- Carries torque through the middle of a hollow reducer in a robot wrist, from a belt pulley on one side to a bevel pinion on the other.
- Positions run from the outer face of the pinion-side bearing, toward the pulley.
- Two ball bearings, 10 × 22 × 6 mm: at 0 to 6 mm and at 53 to 59 mm.
- Bevel pinion: 10 mm bore, from −15 to 0 mm, with a 3 mm cross hole at −4.5 mm. Its 20° teeth are centred at −12.7 mm, 8.7 mm from the axis.
- Pulley: 10 mm bore, from 59 to 74 mm, with a 3 mm cross hole at 68 mm.
- Between the bearings the shaft passes bores of 20 mm and, at the narrowest, 14 mm. These turn at other speeds.
- Peak torque 7 N m, reversing; up to about 950 rpm.
- 400 a year.

Both wheels and both bearings have 10 mm bores, so the shaft is 10 mm at its ends. Between the bearings it grows to 12.5 mm. That gives each bearing a shoulder, at 6 and 53 mm, and still leaves 0.75 mm a side in the 14 mm bore.

The shaft is 89 mm long and ends level with the pulley and, within a tenth, with the pinion. Small chamfers lead the parts on.

Keys would cut deeply into so thin a shaft, so two 3 mm cross holes take spring pins, which also fix the wheels lengthwise. The holes are the weakest sections: 7,000 / (π·10³/16 − 3·10²/6) = 48 MPa nominal shear. Each pin carries 7 / 0.010 = 700 N at either side. The pinion's teeth stand outside its bearing, so they also bend the shaft. They push with 7 / (0.0087 · cos 20°) = 856 N, 8.2 mm from the pinion's hole: 856 · 8.2 / (π·10³/32 − 3·10²/6) = 146 MPa. With the shear that makes √(146² + 3·48²) = 168 MPa, and about twice as much, 340 MPa, at the hole's edge. 42CrMo4 must be quenched and tempered for this; it then bears about 500 MPa of reversing stress, a factor of about 1.5 at peak torque.

The bending is greatest at the pinion's bearing, whose middle is 15.7 mm from the teeth: 856 · 15.7 / (π·10³/32) = 137 MPa. With 7,000 / (π·10³/16) = 36 MPa of shear that makes √(137² + 3·36²) = 150 MPa. The shoulder at 6 mm is close behind, and its corner is drawn sharp, a worse notch than the hole. It must get a 0.2 mm radius, which the bearing's 0.3 mm corner clears. The peak there is then about 2.3 times as much, 345 MPa, level with that at the hole.

It is turned from quenched and tempered bright bar, with that radius at both shoulders, and cross-drilled, with both holes in one direction.

The model, in CadQuery:

```python
"""Cross shaft. It lies along z, with the pulley toward +z; the brief's zero is at z = 84."""

import cadquery as cq

WHEEL_6_TEETH, PINION_6_TEETH = 91, 17  # module 1
SIDE_SHAFT = (1 * (WHEEL_6_TEETH + PINION_6_TEETH) / 2, 0)
BEVEL_PINION_PIN = (3, 16, 25.5)
PULLEY_PIN = (3, 16, 152)
CROSS_SHAFT = [(0, 69), (10, 69), (10, 90), (12.5, 90), (12.5, 137), (10, 137), (10, 158), (0, 158)]  # (diameter, z)
END_CHAMFER = 0.4
CROSS_SHAFT_HOLES = [(0, SIDE_SHAFT[0] + BEVEL_PINION_PIN[2]), (0, PULLEY_PIN[2])]

shaft = (
    cq.Workplane("XZ")
    .polyline([(d / 2, z) for d, z in CROSS_SHAFT])
    .close()
    .revolve(360, (0, 0), (0, 1))
    .faces("<Z or >Z")
    .edges()
    .chamfer(END_CHAMFER)
)

# pin holes, right through along x
pin_holes = (
    cq.Workplane("YZ")
    .pushPoints(CROSS_SHAFT_HOLES)
    .circle(PULLEY_PIN[0] / 2)
    .extrude(6, both=True)
)

result = shaft.cut(pin_holes)
```
